This is the floor of a six-rotor spraying drone's body. Arm saddles, landing legs and the power board are screwed to it. Datum: its centre, x to the rear; 2,000 a year.

- Saddles: M3 screws 119 and 163 mm out along 30°, 90°, 150°, 210°, 270° and 330°, 28.5 mm to each side. Each saddle pulls outward with up to 2.35 kN.
- Leg sockets: four M3 each on a 35 mm circle, at 45° to x, about (±65, ±86.6). The tank and battery hang on the legs, and pull each socket down with up to 143 N in flight.
- Belly shell: M3-size screws at (±122, ±18).
- Power board, 5 mm above: M3 threads 58 mm out at 60°, 120°, 240° and 300°.
- Two 8.5 mm battery leads leave the board's underside at (±10.5, −24), run toward −y and pass below the plate before y = −100. They are tied down at y = −108.
- Cables pass down at (−141, 0) and behind x = 146.
- The housing's inner face is 173 mm out at the arms and 159 mm at 60° and 120°.

The main load lies in the plane of the plate, so a flat sheet does the work. I rout it from 2.5 mm phenolic laminate, which needs no tool of its own. Four screws share a saddle's 2.35 kN: 588 N each, or 588 / (3 x 2.5) = 78 MPa on the hole's wall. The legs pull across the sheet. Each hangs between two saddle screws 70 mm apart, 22 mm from the nearer one: 143 x 22 x 48 / 70 = 2,160 N mm, or about 52 MPa in a strip 40 mm wide. The laminate bears about 100 MPa in bending.

The outline has six lobes, 68 mm wide and 171 mm out, and draws in to 146 mm between them, as nothing is fastened farther out there. Corners have an 8 mm radius. Screws pass through 3.2 mm holes; 4.2 mm holes take press nuts for the board, and two more take the cable tie.

The battery leads are thicker than the 5 mm gap under the board. A 40 x 88 mm window lets them sink into the plate's thickness and leave below it, with about 5 mm free on each side. A half-round notch of 15 mm radius lets the front cables through, and the rear edge has the same notch. The rear cables pass behind that edge.

CAD program (build123d, mm):

```python
"""Lower plate."""

import math
from build123d import *

ARM_Z = 490  # arm axes above the ground
ARM_ANGLES = (30, 90, 150, 210, 270, 330)
SHELL_POSTS = [(x, y) for x in (-122, 122) for y in (-18, 18)]
PLATE_T = 2.5
PLATE_GAP = 43
LOBE_R, LOBE_HALF, SCALLOP_R, SCALLOP_HALF = 171, 34, 146, 26
PRESS_NUT_HOLE = 4.2
POST_ANGLES = (60, 120, 240, 300)
CLAMP_RADII, SADDLE_SCREW_Y, CAP_SCREW_Y = (119, 163), 28.5, 21.5
BOARD_POST_R = 58
LEAD_TIE_Y, LEAD_TIE_HALF = -108, 9.4
LEAD_WINDOW_Y, LEAD_WINDOW = -56, (40, 88)
LEG_X = 65
LEG_LEAN = 22
SKID_Y = 268
FOAM_D = 34
SOCKET_PCD = 35
PLATE_Z = PLATE_GAP / 2 + PLATE_T
SKID_Z = FOAM_D / 2
CUT = Mode.SUBTRACT


def tan(degrees):
    return math.tan(math.radians(degrees))


def polar(angle, radius, across=0):
    c, s = math.cos(math.radians(angle)), math.sin(math.radians(angle))
    return radius * c - across * s, radius * s + across * c


def leg_y(z):
    return SKID_Y - (z - SKID_Z) * tan(LEG_LEAN)


def outline(points, plane=Plane.XY, radius=0):
    with BuildSketch(plane) as sketch:
        Polygon(*points, align=None)
        if radius:
            fillet(sketch.vertices(), radius)
    return sketch.sketch


PLATE_PLAN = [point for a in ARM_ANGLES for point in (
    polar(a, LOBE_R, -LOBE_HALF), polar(a, LOBE_R, LOBE_HALF), polar(a + 30, SCALLOP_R, -SCALLOP_HALF), polar(a + 30, SCALLOP_R, SCALLOP_HALF))]
SADDLE_SCREWS, CAP_SCREWS = ([polar(a, r, side * y) for a in ARM_ANGLES for r in CLAMP_RADII for side in (-1, 1)] for y in (SADDLE_SCREW_Y, CAP_SCREW_Y))
SOCKET_HOLES = [polar(a, SOCKET_PCD / 2) for a in (45, 135, 225, 315)]
LEG_TOPS = [(side * x, -side * leg_y(ARM_Z - PLATE_Z)) for side in (1, -1) for x in (-LEG_X, LEG_X)]
SOCKET_SCREWS = [(x + u, y + v) for x, y in LEG_TOPS for u, v in SOCKET_HOLES]
BOARD_POSTS = [polar(a, BOARD_POST_R) for a in POST_ANGLES]


def circles(d, centres):
    with Locations(*centres):
        Circle(d / 2, mode=CUT)


with BuildPart() as plate:
    with BuildSketch():
        add(outline(PLATE_PLAN, radius=8))
        circles(3.2, SADDLE_SCREWS + SOCKET_SCREWS + SHELL_POSTS)
        circles(PRESS_NUT_HOLE, BOARD_POSTS + [(side * LEAD_TIE_HALF, LEAD_TIE_Y) for side in (-1, 1)])
        circles(30, [(-SCALLOP_R, 0), (SCALLOP_R, 0)])
        with Locations((0, LEAD_WINDOW_Y)):
            RectangleRounded(*LEAD_WINDOW, 8, mode=CUT)
    extrude(amount=PLATE_T)

result = plate.part
```
